The face of a telepresence robot's head needs a surround that frames the display and closes the housing. Datum: the middle of the face's lower edge, y up, depth rearward. The display module, 278 × 488 mm, is centred at y 251 and is bonded to the surround; its picture glass, 268 × 476 mm, stands 2.2 mm proud of its border. A camera ring with a neck of 36.9 mm and a flange of 40 mm sits at y 518. Behind comes a shell of 288 × 550 mm outside, with 2.5 mm walls, upper corners of 14 mm radius and lower ones of 6 mm, which has to be located all round. The middle 260 mm of its underside is cut away for a chin plate, whose upper face lies at y 2.5. A 4 mm metal plate, its front 17 mm deep, carries the display's weight; 2.9 × 9.5 mm tapping screws come through it at (±60, 518). Indoor use, 500 a year.

The surround is a thin, visible ring with a lip and two posts. I mould it in PC-ABS, parted at its back face, so it needs no slides.

It follows the shell's 288 × 550 mm outline, save at the lower corners, where its 2 mm radius stands 1.7 mm past the shell's 6 mm one. It is 2.5 mm thick, which sets the picture glass 0.3 mm back from the surface, protected from knocks. The window is 268.8 × 476.8 mm, 0.4 mm clear all round, and leaves a border over 4 mm wide behind it to bond the display.

A lip 5 mm high runs round the back, 0.2 mm inside the shell's wall at its root and a little more at its tip, so the shell centres itself as it closes. Where the shell's underside is cut away, the lip passes 0.2 mm above the chin plate, and the shell's lower corners do the locating. The lip is at most 1.7 mm thick and clears the display's edge by 0.6 mm.

The camera hole is 37 mm, covered by the ring's flange. Two posts 14.5 mm high stand against the plate and take the tapping screws, which bite 5.5 mm. They steady the top, where no display backs the frame.

The model, in build123d:

```python
"""Front frame."""

import math
from build123d import *

SUB = Mode.SUBTRACT
UP = (Align.CENTER, Align.CENTER, Align.MIN)
DOWN = (Align.CENTER, Align.CENTER, Align.MAX)
SIDES = (-1, 1)
PILOT = 2.3  # for 2.9 screws in plastic


def pairs(*spots):
    """Each spot on both sides of the centre line."""
    return [(s * x, *rest) for s in SIDES for x, *rest in spots]


def tan(angle):
    return math.tan(math.radians(angle))


HEAD_W = 288
HEAD_H = 550
HEAD_R = 14
SKIN, DRAFT = 2.5, 1
PICTURE = (268, 476)
PICTURE_Y = 251
EYE_Y = 518
EYE_HOLE = 18.5
PLATE_Z = 17
FRAME_SCREWS = pairs((60, EYE_Y))


def at(spots, z=0, plane=Plane.XY, flip=False):
    """Places on a plane, z along its normal; flip turns them over."""
    return [plane.location * Location((x, y, z), (180 * flip, 0, 0)) for x, y in spots]


def bore(d, depth):
    Cylinder(d / 2, depth, align=DOWN, mode=SUB)


def boss(d, height, taper=0.7, mode=Mode.ADD):
    """A moulded boss or core pin, d across at its free end, which lies at the place; it widens along +z."""
    Cone(d / 2, d / 2 + height * tan(taper), height, align=UP, mode=mode)


def drafted(size, radius, z0, z1, draft=DRAFT, centre=(0, 0)):
    """A rounded block of that size at z0, narrowing toward z1."""
    with BuildPart() as block:
        for z in (z0, z1):
            inset = abs(z - z0) * tan(draft)
            with BuildSketch(Plane.XY.offset(z)):
                with Locations(centre):
                    RectangleRounded(size[0] - 2 * inset, size[1] - 2 * inset, radius - inset)
        loft()
    return block.part


def head_outline(inset, z, foot_r):
    with BuildSketch(Plane.XY.offset(z)) as face:
        with Locations((0, HEAD_H / 2)):
            Rectangle(HEAD_W - 2 * inset, HEAD_H - 2 * inset)
        fillet(face.vertices().group_by(Axis.Y)[-1], HEAD_R - inset)
        fillet(face.vertices().group_by(Axis.Y)[0], foot_r)
    return face.sketch


with BuildPart() as lip:
    loft([head_outline(SKIN + 0.2, SKIN, 3.3), head_outline(SKIN + 0.4, SKIN + 5, 3.1)])
    loft([head_outline(SKIN + 1.9, SKIN, 1.6), head_outline(SKIN + 1.8, SKIN + 5, 1.7)], mode=SUB)
with BuildPart() as frame:
    loft([head_outline(0.6, 0, 1.4), head_outline(0.05, 0.6, 2), head_outline(0, SKIN, 2)], ruled=True)
    add(drafted((PICTURE[0] + 0.8, PICTURE[1] + 0.8), 1, 0, SKIN, centre=(0, PICTURE_Y)), mode=SUB)
    with Locations((0, EYE_Y, SKIN)):
        bore(2 * EYE_HOLE, SKIN)
    add(lip.part)  # locates the rear shell
    with Locations(at(FRAME_SCREWS, PLATE_Z, flip=True)):
        boss(5.6, PLATE_Z - SKIN)
    with Locations(at(FRAME_SCREWS, PLATE_Z)):
        Cone(PILOT / 2 - 0.13, PILOT / 2 + 0.03, PLATE_Z - SKIN, align=DOWN, mode=SUB)

result = frame.part
```
